Please design the body of a 46 g indoor racing quadcopter, 20,000 a year. It gets dropped from 2 m, sometimes in the cold. Floor is z = 0, origin midway between the motors, nose toward -y.

- Motors: four cans 7 x 16 mm at x, y = ±28.3, lower ends at z = 2, about 1 W of heat each; leads leave below and run inward.
- Propellers: 35 mm across, blades from z = 19.9 to 24.6, not to be touched from the side.
- Controller: four grommets, 2.6 mm bore, 3 mm high when clamped, on the x and y axes 18 mm out, seated at z = 17.4, held by 1.4 x 5 mm screws from above.
- Camera bracket: two 1.4 mm screws from below at x = ±4.6, y = -20.6, face at z = 13.5.
- Cover: rests at z = 23.4, clips at both sides at y = 0.
- Cell: 8 g, 17 x 36 mm, 7 thick (6.3 to 7.7 with tolerance and swelling), top at z = 13.5, front at y = -12.9, slid in from the tail without tools.

Guarding four propellers and holding everything else in one piece calls for a moulding. I use PP in an impact grade: it is light, stays tough in the cold and can spring. No feature undercuts the pull, so the mould needs no slides.

Each duct is a 1 mm ring from z = 16.5 to 25, taller than the blades' sweep, with a throat radius of 18.1 mm. Three struts carry a motor socket. Its bore is drafted, but three straight ribs, 0.05 mm tight on the can, grip all the way down. Below z = 9.8 only three legs remain, so air reaches the can.

The cell's thickness varies by 1.4 mm, so four fingers, 1 mm thick with a 5.7 mm gap, press it up against bars. They can open to 7.7 mm. A gusseted wall takes its push in a nose-first crash.

Spigots pass through the grommets and stop the screws. Stepped gussets seat the cover, and a ramped tooth round the root of a peg catches it at each side.

The model, in build123d:

```python
"""Frame."""

from functools import cache
from math import radians, sqrt, tan
from build123d import *

UP = (Align.CENTER, Align.CENTER, Align.MIN)
DOWN = (Align.CENTER, Align.CENTER, Align.MAX)
DRAFT = 0.6
SHUT_OFF = 3  # the lean of a window's edge, along which the two halves of a mould shut on each other
WHEELBASE = 80
ARM = WHEELBASE / 2 / sqrt(2)
ROTORS = {"rear right": (-1, 1, -1, 74), "front right": (-1, -1, 1, 46), "rear left": (1, 1, 1, 79), "front left": (1, -1, -1, 85)}
MOTOR_D = 7
MOTOR_Z = 2
DUCT_Z, FLARE_Z, LIP_Z = 16.5, 22.2, 25
THROAT_R, FLARE_R, LIP_R, DUCT_WALL = 18.1, 18.3, 20.75, 1
LIP_EDGE, LIP_BREAK = 0.7, 0.2
STRUTS, STRUT_W, STRUT_T, BEAM_W = 3, 2, 1, 1.6
SOCKET_R, COLLAR_Z, SOCKET_FLOOR = 4.5, 9.8, 0.9
LEG_W = 2.5  # at the collar; the legs narrow to 1.5 at their feet
SOCKET_BORE, SOCKET_GRIP, CRUSH_W = MOTOR_D + 0.06, MOTOR_D - 0.1, 0.9  # three straight ribs press on the can from floor to mouth
HOOK_AT, HOOK_L, HOOK_SLOT, HOOK_T = 7.4, 1.6, 1.3, 0.8
EYE_X, EYE_D, EYE_HOLE = 13, 2.8, 1.2
PEG_D, PEG_Z, PEG_X = 1.6, 19.3, 26.5
TOOTH_W, TOOTH_H, TOOTH_LAND, TOOTH_BARB = 2.8, 1.9, 0.9, 0.6  # a ramped tooth round each peg's root catches the canopy's flap
TOOTH_Z = PEG_Z - PEG_D / 2 - 0.1
RIB, RIB_Z, WEB_AT, WEB_T, BRACE_T = 1, 13.5, 21.7, 1.5, 1.3
GUSSET_Z, SEAT_Z, SEAT_R, GUSSET_R, GUSSET_FOOT_R = 24.5, 23.4, 21.3, 22.8, 23.2  # the canopy rests on a step in the gussets
WALL_L, END_WALL_Z, SIDE_WALL_Z, SHOULDER_W, SHOULDER_X = 14, 20, 21.5, 4.4, 23.2
HOLE_PITCH = 25.5
POST_AT = HOLE_PITCH / sqrt(2)
POST_D, POST_SEAT_D, POST_Z, SPIGOT_D, PILOT_D, PILOT_L = 3.2, 4.4, 17.4, 2.6, 1.1, 5.6
NOSE_BOSS_X, NOSE_BOSS_Y, NOSE_BOSS_TOP, NOSE_PILOT_L = 4.6, -20.6, 18, 3.6
CELL_W = 17
CELL_T = 7
CELL_FRONT = -12.9
CRADLE_PITCH, BARS, BAR_W, BAR_T, KEEL_W = 13.5, 3, 3.5, 1.5, 2.4
RAMP_L, RAMP_H, MOUTH_W, STOP_T, STOP_GUSSET = 1.9, 1, 9, 1.2, 6.5
FINGER_W = CRADLE_PITCH - BAR_W  # at its root a finger is as wide as the window between two bars
FINGER_T, FINGER_TIP, FINGER_ROOM = 1, 1.9, 7.7  # room for a cell that has swollen by a tenth
SKID_W, SKID_L, SKID_RAMP, SKID_GAP = 1, 8.6, 5.5, 5.7  # as moulded; a cell of 6.3 to 7.7 springs the fingers open, at 2 N a millimetre each
SKID_EDGE = 0.4  # the cell bears on a narrow, rounded crest at the very tip of each finger
RAIL_X = CELL_W / 2 + 0.4
RAIL_HALF = ((BARS - 1) * CRADLE_PITCH + BAR_W) / 2
BAR_YS = [(k - (BARS - 1) / 2) * CRADLE_PITCH for k in range(BARS)]
FINGER_YS = [y + CRADLE_PITCH / 2 for y in BAR_YS[:-1]]
FINGER_Z, CELL_Z, MOUTH_Y = RIB_Z - FINGER_ROOM, RIB_Z - CELL_T, WEB_AT + WEB_T / 2 + RAMP_L
CANOPY_WALL = 1
DECK_Z = 26.6
WING_X = 23.4
FLAP_X = 24.7
FLAP_Z = 17.2
FLAP_SLOPE = (FLAP_X - WING_X) / (DECK_Z - FLAP_Z)
BOARD_T = 1
GROMMET_FLANGE = 1
SCREW_D = 1.4
BOARD_Z = POST_Z + GROMMET_FLANGE
SPIGOT_Z = BOARD_Z + BOARD_T + GROMMET_FLANGE  # the screw's head stops here


def underside(z):
    """A level plane at z that looks down."""
    return Plane((0, 0, z), x_dir=(1, 0, 0), z_dir=(0, 0, -1))


def duct_centres(z=0):
    return [(sx * ARM, sy * ARM, z) for sx, sy, _, _ in ROTORS.values()]


DUCT = Location((ARM, ARM, 0), (0, 0, 225))


def under_lips():
    """The ring-shaped room under each duct's lip, in which the gussets stand."""
    with BuildPart() as ring:
        with BuildSketch(Plane.XZ):
            Polygon((THROAT_R + DUCT_WALL / 2, DUCT_Z), (GUSSET_FOOT_R, DUCT_Z), (GUSSET_R, SEAT_Z), (SEAT_R, SEAT_Z), (SEAT_R - 0.1, GUSSET_Z),
                    (LIP_R - 0.4, GUSSET_Z), (FLARE_R + 0.9, FLARE_Z + 1.4), (FLARE_R + DUCT_WALL / 2, FLARE_Z), align=None)
        revolve(axis=Axis.Z)
    return [Pos(at) * ring.part for at in duct_centres()]


def socket_legs():
    """The three-armed star from which a socket's legs and floor are cut; it narrows downward, so that the windows' edges lean."""
    with BuildPart() as star:
        with BuildSketch(underside(COLLAR_Z)):
            with PolarLocations(0, STRUTS):
                Rectangle(SOCKET_R + 1, LEG_W, align=(Align.MIN, Align.CENTER))
        extrude(amount=COLLAR_Z, taper=SHUT_OFF)
    return star.part


def duct():
    """One duct about its motor's axis, with socket and struts; the deep strut points along +x."""
    lean = (FLARE_R - THROAT_R, FLARE_Z - DUCT_Z)
    reach = THROAT_R + DUCT_WALL * 0.75
    with BuildPart() as part:
        # Socket: a collar on three legs, which meet in the floor that sets the motor's height
        add(socket_legs())
        with Locations((0, 0, COLLAR_Z)):
            Cylinder(SOCKET_R + 1, DUCT_Z - COLLAR_Z, align=UP)
        Cone(SOCKET_R - DUCT_Z * tan(radians(DRAFT)), SOCKET_R, DUCT_Z, align=UP, mode=Mode.INTERSECT)
        with Locations((0, 0, DUCT_Z)):
            Cone(SOCKET_R, SOCKET_R - 0.1, STRUT_T, align=UP)
        # Ring with its flared lip
        with BuildSketch(Plane.XZ):
            with BuildLine():
                Polyline((FLARE_R, FLARE_Z), (THROAT_R, DUCT_Z), (THROAT_R + DUCT_WALL, DUCT_Z), (FLARE_R + DUCT_WALL, FLARE_Z))
                TangentArc((FLARE_R + DUCT_WALL, FLARE_Z), (LIP_R, LIP_Z - LIP_EDGE), tangent=lean)
                Polyline((LIP_R, LIP_Z - LIP_EDGE), (LIP_R, LIP_Z - LIP_BREAK), (LIP_R - LIP_BREAK, LIP_Z))
                TangentArc((FLARE_R, FLARE_Z), (LIP_R - LIP_BREAK, LIP_Z), tangent=lean)
            make_face()
        revolve(axis=Axis.Z)
        # Three flat struts; the inner one stands on a beam, with a hook for the motor's leads
        with BuildSketch(Plane.XY.offset(DUCT_Z)):
            Rectangle(reach, BEAM_W, align=(Align.MIN, Align.CENTER))
            for k in range(1, STRUTS):
                Rectangle(reach, STRUT_W, rotation=k * 360 / STRUTS, align=(Align.MIN, Align.CENTER))
        extrude(amount=STRUT_T)
        with BuildSketch(underside(DUCT_Z)):
            Rectangle(reach, BEAM_W, align=(Align.MIN, Align.CENTER))
            with Locations((HOOK_AT, 0)):
                Rectangle(HOOK_L, BEAM_W / 2 + HOOK_SLOT + HOOK_T, align=(Align.CENTER, Align.MAX))
        extrude(amount=DUCT_Z - RIB_Z, taper=1)
        add(hook_slot(), mode=Mode.SUBTRACT)
        add(motor_seat(), mode=Mode.SUBTRACT)
        Cylinder(SOCKET_BORE / 2, MOTOR_Z - SOCKET_FLOOR, align=UP, mode=Mode.SUBTRACT)
    return part.part


def motor_seat():
    """The room for a 7 mm motor can: a drafted bore with a lead-in, and on each leg a rib with drafted flanks, whose crest grips the can all the way down."""
    top = DUCT_Z + STRUT_T
    mouth = SOCKET_BORE / 2 + (top - MOTOR_Z) * tan(radians(DRAFT))
    with BuildPart() as seat:
        with Locations((0, 0, MOTOR_Z)):
            Cone(SOCKET_BORE / 2, mouth, top - MOTOR_Z, align=UP)
        with BuildSketch(*[Plane.YZ.rotated((0, 0, k * 360 / STRUTS)).offset(SOCKET_GRIP / 2) for k in range(STRUTS)]):
            crest = CRUSH_W / 2 - (top - MOTOR_Z) * tan(radians(DRAFT))
            Polygon((-CRUSH_W / 2, MOTOR_Z), (CRUSH_W / 2, MOTOR_Z), (crest, top), (-crest, top), align=None)
        extrude(amount=1, mode=Mode.SUBTRACT)
        with Locations((0, 0, top)):
            Cone(SOCKET_GRIP / 2 - 0.1, mouth + 0.2, 0.8, align=DOWN)
    return seat.part


def hook_slot():
    with BuildPart() as slot:
        with Locations((HOOK_AT, (BEAM_W + HOOK_SLOT) / 2, RIB_Z + HOOK_T)):
            Box(HOOK_L + 1, HOOK_SLOT, DUCT_Z - RIB_Z - HOOK_T, align=UP)
    return slot.part


def at_four_ducts(shape):
    """A shape given about a motor's axis, at the rear left duct and mirrored to the other three."""
    first = DUCT * shape
    rear = [first, first.mirror(Plane.YZ)]
    return rear + [one.mirror(Plane.XZ) for one in rear]


def pilot_hole(depth):
    """A cored pilot for a 1.4 mm thread-forming screw, from its mouth downward."""
    with BuildPart() as hole:
        Cone(PILOT_D / 2 - depth * tan(radians(DRAFT)), PILOT_D / 2, depth, align=DOWN)
        Cone(PILOT_D / 2 - 0.1, SCREW_D / 2 + 0.05, 0.3, align=DOWN)
    return hole.part


def finger_places():
    return [Pos(0, y, 0) for y in FINGER_YS]


def finger_flanks():
    """The wedge between the leaning front and rear edges of a pair of fingers, up to the top of the bars."""
    right = [(FINGER_W / 2 + (z - RIB_Z) * tan(radians(SHUT_OFF)), z) for z in (0, RIB_Z + BAR_T)]
    with BuildPart() as wedge:
        with BuildSketch(Plane.YZ):
            Polygon(*right, *[(-y, z) for y, z in right[::-1]], align=None)
        extrude(amount=WEB_AT, both=True)
    return wedge.part


def finger_rooms():
    """The room over a pair of fingers, to either side of the keel; it opens upward as a window between the bars, whose edges lean."""
    keel = [(KEEL_W / 2 + (RIB_Z - z) * tan(radians(SHUT_OFF)), z) for z in (RIB_Z + BAR_T, FINGER_Z)]
    with BuildPart() as rooms:
        with BuildSketch(Plane.XZ):
            Polygon(*keel, (RAIL_X - FINGER_ROOM * tan(radians(1)), FINGER_Z), (RAIL_X, RIB_Z), (RAIL_X, RIB_Z + BAR_T), align=None)
            mirror(about=Plane.YZ)
        extrude(amount=FINGER_W, both=True)
        add(finger_flanks(), mode=Mode.INTERSECT)
    return rooms.part


def finger_pair():
    """Two springs that hang from the rails and reach under the cell; a rounded skid on each tip has a long ramp toward the tail."""
    rear, top = FINGER_W / 2 - (FINGER_ROOM + FINGER_T) * tan(radians(SHUT_OFF)), RIB_Z - SKID_GAP
    front, root = rear - SKID_L, FINGER_Z - FINGER_T / 2
    with BuildPart() as skid:
        with BuildSketch(Plane.YZ.offset(FINGER_TIP)) as side:
            Polygon((front, root), (rear, root), (rear, FINGER_Z), (rear - SKID_RAMP, top), (front + 0.1, top), align=None)
            fillet(side.vertices().group_by(Axis.Y)[-1], 1)
        extrude(amount=SKID_W)
        fillet(skid.faces().filter_by(Axis.X).edges().filter_by(lambda edge: edge.center().Z > FINGER_Z), SKID_EDGE)
    with BuildPart() as pair:
        with BuildSketch(underside(RIB_Z)):
            Rectangle(2 * (RAIL_X + FINGER_T), FINGER_W)
        extrude(amount=FINGER_ROOM + FINGER_T, taper=1)
        add(finger_flanks(), mode=Mode.INTERSECT)
        add(finger_rooms(), mode=Mode.SUBTRACT)
        Box(2 * FINGER_TIP, 2 * FINGER_W, RIB_Z, align=UP, mode=Mode.SUBTRACT)
        corners = pair.edges().filter_by(Axis.Y).filter_by(lambda edge: abs(edge.center().X) > RAIL_X - 1).group_by(Axis.Z)
        fillet(corners[0], 0.5 + FINGER_T)
        fillet(pair.edges().filter_by(Axis.Y).filter_by(lambda edge: abs(edge.center().X) > RAIL_X - 1 and abs(edge.center().Z - FINGER_Z) < 0.01), 0.5)
        add([skid.part, skid.part.mirror(Plane.YZ)])
    return pair.part


def ramped_bar(front, back):
    """The section of a bar over the cell, from front to back; its lower rear edge is a ramp."""
    return [(front, RIB_Z), (back - RAMP_L, RIB_Z), (back, RIB_Z + RAMP_H), (back, RIB_Z + BAR_T), (front, RIB_Z + BAR_T)]


@cache
def make_frame():
    inner_end, mid_wall = (RAIL_X + RIB * 0.7) * sqrt(2), THROAT_R + DUCT_WALL / 2
    with BuildPart() as frame:
        # Webs from duct to duct, ribs from the ducts to the cradle, and two braces from the cradle to the front web; each rises to the lip as a gusset
        with BuildSketch(underside(GUSSET_Z)):
            with PolarLocations(WEB_AT, 4):
                Rectangle(WEB_T, ARM)
        extrude(amount=GUSSET_Z - RIB_Z, taper=DRAFT)
        with Locations(*duct_centres(RIB_Z)):
            Cone(mid_wall + 2.5, mid_wall, DUCT_Z - RIB_Z - STRUT_T, align=UP, mode=Mode.SUBTRACT)
        with BuildSketch(underside(GUSSET_Z)):
            with PolarLocations(inner_end, 4, 45):
                Rectangle(WHEELBASE / 2 - THROAT_R - inner_end, WEB_T, align=(Align.MIN, Align.CENTER))
        extrude(amount=GUSSET_Z - RIB_Z, taper=DRAFT)
        with BuildSketch(underside(GUSSET_Z)):
            with Locations((0, (WEB_AT + RAIL_HALF - BAR_W) / 2)):
                with GridLocations(2 * RAIL_X + RIB, 0, 2, 1):
                    Rectangle(BRACE_T, WEB_AT - RAIL_HALF + BAR_W)
        extrude(amount=GUSSET_Z - RIB_Z, taper=DRAFT)
        with BuildPart(mode=Mode.INTERSECT):
            Box(WHEELBASE, WHEELBASE, DUCT_Z, align=UP)
            with Locations(*duct_centres()):
                Cylinder(mid_wall, DUCT_Z, align=UP, mode=Mode.SUBTRACT)
            add(under_lips())
        add(at_four_ducts(duct()))
        # Eyes at the ends of the front and rear webs; nothing is fastened to them
        with BuildSketch(underside(DUCT_Z)):
            with GridLocations(2 * EYE_X - EYE_D / 2, 2 * WEB_AT, 2, 2):
                SlotCenterToCenter(EYE_D / 2, EYE_D)
            with GridLocations(2 * EYE_X, 2 * WEB_AT, 2, 2):
                Circle(EYE_HOLE / 2, mode=Mode.SUBTRACT)
        extrude(amount=STRUT_T)
        # Cradle: two rails, ramped bars and a keel above the cell, and four sprung fingers that press it against them
        with BuildSketch(Plane.XY.offset(RIB_Z)):
            with GridLocations(2 * RAIL_X + RIB, 0, 2, 1):
                Rectangle(RIB, 2 * RAIL_HALF)
            with PolarLocations(RAIL_X + RIB / 2, 2):
                Rectangle(WEB_AT - RAIL_X - RIB / 2, RIB, align=(Align.MIN, Align.CENTER))
            with PolarLocations(RAIL_HALF - BAR_W, 2, 90):
                Rectangle(WEB_AT - RAIL_HALF + BAR_W, RIB, align=(Align.MIN, Align.CENTER))
        extrude(amount=DUCT_Z - RIB_Z)
        with Locations((0, 0, RIB_Z)):
            Box(KEEL_W, 2 * RAIL_HALF - BAR_W, BAR_T, align=UP)
        with Locations((0, BAR_YS[0], RIB_Z)):
            Box(2 * RAIL_X, BAR_W, BAR_T, align=UP)
        with BuildSketch(Plane.YZ):
            for y in BAR_YS[1:]:
                Polygon(*ramped_bar(y - BAR_W / 2, y + BAR_W / 2), align=None)
        extrude(amount=RAIL_X, both=True)
        with BuildSketch(Plane.YZ):
            Polygon(*ramped_bar(WEB_AT, MOUTH_Y), align=None)
        extrude(amount=MOUTH_W / 2, both=True)
        windows, fingers = finger_rooms(), finger_pair()
        with Locations(*finger_places()):
            add(windows, mode=Mode.SUBTRACT)
            add(fingers)
        # A wall stops the cell over its whole end; two gussets tie it to the braces
        with BuildSketch(underside(RIB_Z)):
            with Locations((0, STOP_T / 2 - CELL_FRONT)):
                Rectangle(2 * (RAIL_X + RIB), STOP_T)
            with Locations((0, (STOP_T + STOP_GUSSET) / 2 - CELL_FRONT)):
                with GridLocations(2 * RAIL_X + RIB, 0, 2, 1):
                    Rectangle(RIB, STOP_T + STOP_GUSSET)
        extrude(amount=CELL_T, taper=DRAFT)
        with BuildSketch(Plane.YZ):
            foot, toe = CELL_FRONT - STOP_T - 0.5, CELL_FRONT - STOP_T - STOP_GUSSET
            Polygon((foot, CELL_Z), (toe, RIB_Z), (toe, CELL_Z), align=None)
        extrude(amount=RAIL_X + 2 * RIB, both=True, mode=Mode.SUBTRACT)
        # Posts for the flight controller, each with a spigot through its grommet, and bosses for the camera mount
        with PolarLocations(POST_AT, 4):
            with Locations((0, 0, RIB_Z)):
                Cone(POST_D / 2, POST_SEAT_D / 2, DUCT_Z - RIB_Z, align=UP)
            with Locations((0, 0, DUCT_Z)):
                Cone(POST_SEAT_D / 2, POST_SEAT_D / 2 - 0.02, POST_Z - DUCT_Z, align=UP)
            with Locations((0, 0, POST_Z)):
                Cone(SPIGOT_D / 2, SPIGOT_D / 2 - 0.05, SPIGOT_Z - POST_Z, align=UP)
        chamfer(frame.edges().filter_by(GeomType.CIRCLE).filter_by_position(Axis.Z, SPIGOT_Z - 0.01, SPIGOT_Z + 0.01), 0.2)
        with PolarLocations(POST_AT, 4):
            add(Pos(0, 0, SPIGOT_Z) * pilot_hole(PILOT_L), mode=Mode.SUBTRACT)
        with Locations(*[(side * NOSE_BOSS_X, NOSE_BOSS_Y, RIB_Z) for side in (1, -1)]):
            Cone(POST_D / 2 - 0.1, POST_D / 2, DUCT_Z - RIB_Z, align=UP)
            with Locations((0, 0, DUCT_Z - RIB_Z)):
                Cone(POST_D / 2, POST_D / 2 - 0.05, NOSE_BOSS_TOP - DUCT_Z, align=UP)
        # Each web goes on upward as a wall between its gussets; the side walls carry the canopy's pegs
        for turn, top in ((0, SIDE_WALL_Z), (90, END_WALL_Z)):
            with BuildSketch(Plane.XY.offset(DUCT_Z)):
                with PolarLocations(WEB_AT, 2, turn):
                    Rectangle(WEB_T - 2 * (GUSSET_Z - DUCT_Z) * tan(radians(DRAFT)) - 0.02, WALL_L)
            extrude(amount=top - DUCT_Z, taper=DRAFT)
        with Locations(*[(side * NOSE_BOSS_X, NOSE_BOSS_Y, RIB_Z) for side in (1, -1)]):
            add(pilot_hole(NOSE_PILOT_L), rotation=(180, 0, 0), mode=Mode.SUBTRACT)
        with PolarLocations(0, 2):
            add(peg())
    return frame.part


def peg():
    """A peg that guides the flap down; the tooth at its root springs the flap aside and catches it, and the shoulder behind keeps it from going in."""
    tip = WING_X - CANOPY_WALL + FLAP_SLOPE * (DECK_Z - TOOTH_Z) + TOOTH_BARB
    with BuildPart() as part:
        with BuildSketch(Plane.XY.offset(PEG_Z)):
            Polygon((WEB_AT, 0), (PEG_X, 0), (PEG_X, PEG_D / 2 - 0.3), (PEG_X - 0.3, PEG_D / 2), (WEB_AT, PEG_D / 2), align=None)
        revolve(axis=Axis((0, 0, PEG_Z), (1, 0, 0)))
        with BuildSketch(Plane.XZ):
            Polygon((WEB_AT, TOOTH_Z), (tip, TOOTH_Z), (tip, TOOTH_Z + TOOTH_LAND), (SHOULDER_X + 0.1, TOOTH_Z + TOOTH_H), (WEB_AT, TOOTH_Z + TOOTH_H), align=None)
        extrude(amount=TOOTH_W / 2, both=True)
        with Locations((WEB_AT, 0, TOOTH_Z)):
            Box(SHOULDER_X - WEB_AT, SHOULDER_W, TOOTH_H, align=(Align.MIN, Align.CENTER, Align.MIN))
    return part.part


result = make_frame()
```
